Sixty of these a year, six to a vehicle: short posts between an indoor robot's equipment deck and its plastic cover.

Take the deck's upper face as zero. The deck is 3 mm sheet with 6.6 mm holes, and an M6 x 12 screw comes up through each. The cover's top face lies at 45 mm.

Two posts hold the cover down. There a metal sleeve, 10 mm across, reaches 10.2 mm below the cover's top face and must seat on the post. An M6 screw passes through it and enters the post by 12 mm. Round the sleeve lies a rubber pad, 20 mm across, which is glued to the post.

The other four stand under the load area with a pad glued on top, 20 mm across and 8 mm thick. The cover's underside lies at 41 mm there. At worst one of them takes the full payload of 100 N. I would like a single piece for all six places.

The sleeve's seat fixes the length: 45 - 10.2 = 34.8 mm. Under the load area the 8 mm pad then reaches 42.8 mm, 1.8 mm past the cover's underside, so it bears against the cover from the start. The pads fix the diameter at 20 mm, so that they are supported almost to their rim: only the last 0.5 mm overhangs the chamfer. Under 100 N such a post carries well under 1 MPa, so weight and easy turning decide: 6061 aluminium bar, faced to length and tapped at both ends.

Both ends are alike, with M6 threads 14 mm deep in 18 mm holes. The upper screw needs 12 mm and the lower one 9 mm. The post therefore can't be fitted upside down, and the same piece suits all six places. Under the load area the upper thread stays empty.

In this length the two drilled holes meet in the middle. That does no harm, because 6.8 mm without thread remains between the threaded parts and the screws' tips stay well apart.

A 0.5 mm chamfer breaks both rims.

The model, in OpenSCAD:

```openscad
// Deck post. It stands on z = 0, the deck's upper face. The heights below count from the ground; DECK_TOP is the cover's top face.

$fn = 96;
eps = 0.01;

THICK = 3;
TAP_DRILL = [[4, 3.3], [5, 4.2], [6, 5]];
DECK_TOP = 166;
SEAT_T = 2;
PAD_T = 10;
PAD_SQUEEZE = 1.8;
COLLAR_SLEEVE_L = SEAT_T + PAD_T - PAD_SQUEEZE;
FLOOR_Z = 32;
FLOOR_TOP = FLOOR_Z + THICK;
FRAME_H = 83;
DECK_Z = FLOOR_TOP + FRAME_H;
DECK_FACE = DECK_Z + THICK;
POST_D = 20;
POST_TAP = [14, 18];  // depth of thread and of hole; the two holes meet
CHAMFER = 0.5;

// The room of a tapped hole from z = 0 down: thread, plain core hole, drill point.
module blind_hole(d, depths) {
    thread = depths[0];
    hole = depths[1];
    core = lookup(d, TAP_DRILL) / 2;
    rotate_extrude()
        polygon([
            [0, eps], [d / 2, eps], [d / 2, -thread], [core, -thread],
            [core, -hole], [0, -hole - core * tan(20)]
        ]);
}

function post_length(top) = top - COLLAR_SLEEVE_L - DECK_FACE;

length = post_length(DECK_TOP);

module post() {
    r = POST_D / 2;
    difference() {
        rotate_extrude()
            polygon([
                [0, 0], [r - CHAMFER, 0], [r, CHAMFER],
                [r, length - CHAMFER], [r - CHAMFER, length], [0, length]
            ]);
        translate([0, 0, length]) blind_hole(6, POST_TAP);
        mirror([0, 0, 1]) blind_hole(6, POST_TAP);
    }
}

post();
```
